We need a drive wheel for a soccer robot of about 0.4 kg that runs at 1.9 m/s on indoor floors. Use the wheel's inner face as datum and measure outwards.

A metal hub enters from the inner side. Its 9 mm collar must seat 1 mm inside the datum, and its knurled spigot, 7.08 in diameter, goes on for another 5 mm. The 4 mm motor shaft passes through the hub and ends at 7.5. The robot's permitted outline ends at 8.5.

The tyre is a bought flat rubber ring, 42.5 bore, 5 wide and 2 thick. Fitted, it must measure about 50 across and be replaceable by hand. The wheel transmits 50 mNm and takes about 25 N across its axle in a crash. Low weight helps acceleration. Make ten a year.

Acetal is light, turns cleanly and holds a press fit, and ten wheels a year suit a lathe.

A 50 mm tyre with 2 mm of rubber needs a 46 mm seat, which stretches the ring by 8%, so it grips without glue. The seat is a groove 5 wide and 0.5 deep in a 47 mm rim, with a lip on each side to keep the tyre in place.

The hub's spigot presses into a 7.00 socket, with a recess 9.5 wide and 1 deep for the collar. The socket is 6.5 deep, more than the 6 mm disc, so a 14 mm boss adds 2.5 on the outside. That uses the full 8.5. A 4.2 bore through the boss lets the shaft's end pass.

Rim, groove and socket are turned in one chucking so that the tyre runs true. There is also a 2 mm hole, 8.5 off centre.

CAD program (build123d, mm):

```python
"""Wheel."""

import math
from build123d import *

UP = (Align.CENTER, Align.CENTER, Align.MIN)
AXLE_Z = 25
SHAFT_D = 4
LEAD_IN = 0.3
WHEEL_D = 47
WHEEL_W = 6
BOSS_D, BOSS_H, BOSS_RECESS_D, BOSS_RECESS_H, BOSS_BORE = 14, 2.5, 7, 0.5, SHAFT_D + 0.2
INDEX_D, INDEX_R, INDEX_ANGLE = 2, 8.5, -22  # small off-centre hole
INDEX_AT = (INDEX_R * math.cos(math.radians(INDEX_ANGLE)), INDEX_R * math.sin(math.radians(INDEX_ANGLE)))
TYRE_D = 2 * AXLE_Z
TYRE_W = 5
TYRE_T = 2
GROOVE_D, RIM_CHAMFER = TYRE_D - 2 * TYRE_T, 0.2
COLLAR_SINK = 1
COLLAR_ROOM = 9.5
SPIGOT_D = 7
SOCKET_DEPTH = 6.5

with BuildPart() as wheel:
    Cylinder(WHEEL_D / 2, WHEEL_W, align=UP)
    chamfer(wheel.edges().filter_by(GeomType.CIRCLE), RIM_CHAMFER)
    with Locations((0, 0, WHEEL_W)):
        Cylinder(BOSS_D / 2, BOSS_H, align=UP)
    chamfer(wheel.edges().sort_by(Axis.Z)[-1], LEAD_IN)
    with BuildSketch(Plane.XZ):
        with Locations((WHEEL_D / 2, WHEEL_W / 2)):
            Rectangle(WHEEL_D - GROOVE_D, TYRE_W)
    revolve(mode=Mode.SUBTRACT)
    with Locations((0, 0, WHEEL_W + BOSS_H)):
        CounterBoreHole(BOSS_BORE / 2, BOSS_RECESS_D / 2, BOSS_RECESS_H)
    Cylinder(SPIGOT_D / 2, SOCKET_DEPTH, align=UP, mode=Mode.SUBTRACT)
    Cylinder(COLLAR_ROOM / 2, COLLAR_SINK, align=UP, mode=Mode.SUBTRACT)
    with Locations((0, 0, COLLAR_SINK)):
        Cone(SPIGOT_D / 2 + LEAD_IN, SPIGOT_D / 2, LEAD_IN, align=UP, mode=Mode.SUBTRACT)
    with Locations(INDEX_AT):
        Hole(INDEX_D / 2)

result = wheel.part
```
